Vacuum reaches a wafer through a channel in the underside of a ceramic robot blade, 3 mm thick. The channel is open below and must be closed.

From the wafer's centre, with x pointing to the blade's tip:
- The channel is 4 mm wide and 1.5 mm deep. It runs from x -256 to x -60, forks to (-30, ±50.25) and ends at (65, ±50.25).
- At x -256 the wrist feeds it through a 2 mm hole. An O-ring round that, 7 mm outside, stands 0.65 mm above the wrist and seals against this part.
- The blade's ground underside bears on the wrist, so nothing may stand below it. A recess up to 0.6 mm deep may be cut for the part.
- Pressure: -80 kPa. Wiped with alcohol.
- 60 a year.

Every tenth of thickness comes off the channel, so the cover should be foil-thin and still stiff. Stainless sheet of 0.3 mm does it: across the 4 mm channel, 0.08 MPa gives 0.08 × 4² / (2 × 0.3²) = 7 MPa.

It follows the channel as a fork 9 mm wide, which leaves 2.5 mm on each side for glue. In a 0.6 mm recess, with 0.1 mm of glue, it lies 0.2 mm inside the ground face. The ceramic alone then bears on the wrist, and the O-ring is still squeezed by 0.45 mm.

Nine millimetres also covers the O-ring's 7 mm. A 2.5 mm hole in its middle lets the vacuum in. The outline is laser cut, with no bends, and passivated.

CAD program (CadQuery, mm):

```python
"""Blade lid."""

import math

import cadquery as cq

HAND_L, BLADE, BLADE_CLAMP = 345, (65, 430, 125, 3), (48, 60, 4)  # blade: root, tip, width, thickness
BLADE_GAP = 76
CLAMP_X = BLADE[0] + BLADE_CLAMP[0] / 2
POCKET_Y = (BLADE[2] + BLADE_GAP) / 4
BLADE_POCKETS = [(-60, 0)] + [(BLADE[1] - HAND_L - 20, y) for y in (-POCKET_Y, POCKET_Y)]
BLADE_LID = (9, 0.3)


def blade_channel(width, depth):
    """The fork along which vacuum runs from the blade's root to its three pockets."""
    heel, *tips = BLADE_POCKETS
    knees = [(heel[0] / 2, tip[1]) for tip in tips]
    fork = cq.Workplane("XY")
    for a, b in (((CLAMP_X - HAND_L, 0), heel), *zip([heel] * 2, knees), *zip(knees, tips)):
        dx, dy = b[0] - a[0], b[1] - a[1]
        slot = (
            cq.Workplane("XY")
            .center((a[0] + b[0]) / 2, (a[1] + b[1]) / 2)
            .slot2D(math.hypot(dx, dy) + width, width, math.degrees(math.atan2(dy, dx)))
            .extrude(depth)
        )
        fork = fork.union(slot)
    return fork


lid = blade_channel(*BLADE_LID).cut(
    cq.Workplane("XY").center(CLAMP_X - HAND_L, 0).circle(2.5 / 2).extrude(BLADE_LID[1])
)

result = lid
```
